We need the front foot beam of the frame that carries four welding transformers, 420 kg together. 20 a year.

Measure from the floor and from the machine's middle. Two 60 x 60 mm tubes come from behind and end on the beam's rear face, at 810 mm left and right. They lie between 80 and 140 mm above the floor and bring about 1 kN each.

The beam stands on three levelling mounts at 0 and 900 mm left and right, on a line 40 mm in front of the tube ends. Each mount has a seat 50 mm across, 80 mm above the floor, and an M20 stud that stands 30 mm above the seat. The floor may be 8 mm out, so one outer mount may hang free for a while. Indoors, with weld spatter.

The bad case is a hanging outer mount. Then 1 kN acts 810 mm from the middle mount: 810 N m.

I take solid S235 flat bar, 80 wide and 60 high, sawn to 1,900 mm. It sits flush with the 60 mm tubes, which can be welded to its rear face. Its width puts the mounts on the middle line and covers their 50 mm seats.

Three M20 holes are drilled in a jig from below, 40 deep. The 30 mm stud can back out 8 mm for levelling and keep 22 mm of thread, and 20 mm of steel stays above the hole. In the bad case the beam's own free half, 36 kg with its middle 475 mm out, adds about 170 N m. At the middle hole, the weakest section, the 980 N m together give about 25 MPa.

A hollow section would need welded-in bosses for the studs. The ends run 50 mm past the outer mounts and get a 0.3 mm chamfer.

CAD program (FreeCAD, mm):

```python
"""Cradle bar.

The origin is the middle of the bar, 110 above the floor; y runs across the machine, z up, and the tubes meet the face at +x.
"""

import FreeCAD as App
import Part
from FreeCAD import Vector

EDGE_BREAK = 0.3  # on the open rims and ends of pieces that are too large to tumble
UP = Vector(0, 0, 1)
MOUNT_STUD = 30
SOLE_W, SOLE_H = 80, 60  # lying: wide by high
CRADLE_BAR_Y = 950
CRADLE_MOUNT_YS = (-900, 0, 900)


def break_ends(piece):
    """Chamfers both sawn ends of a length of stock."""
    ends = [e for e in piece.Edges if abs(abs(e.CenterOfMass.y) - CRADLE_BAR_Y) < 1e-6]
    return piece.makeChamfer(EDGE_BREAK, ends)


front = Part.makeBox(SOLE_W, 2 * CRADLE_BAR_Y, SOLE_H, Vector(-SOLE_W / 2, -CRADLE_BAR_Y, -SOLE_H / 2))
front = break_ends(front)
for y in CRADLE_MOUNT_YS:
    front = front.cut(Part.makeCylinder(20 / 2, MOUNT_STUD + 10, Vector(0, y, -SOLE_H / 2), UP))

result = front
Part.show(result)
```
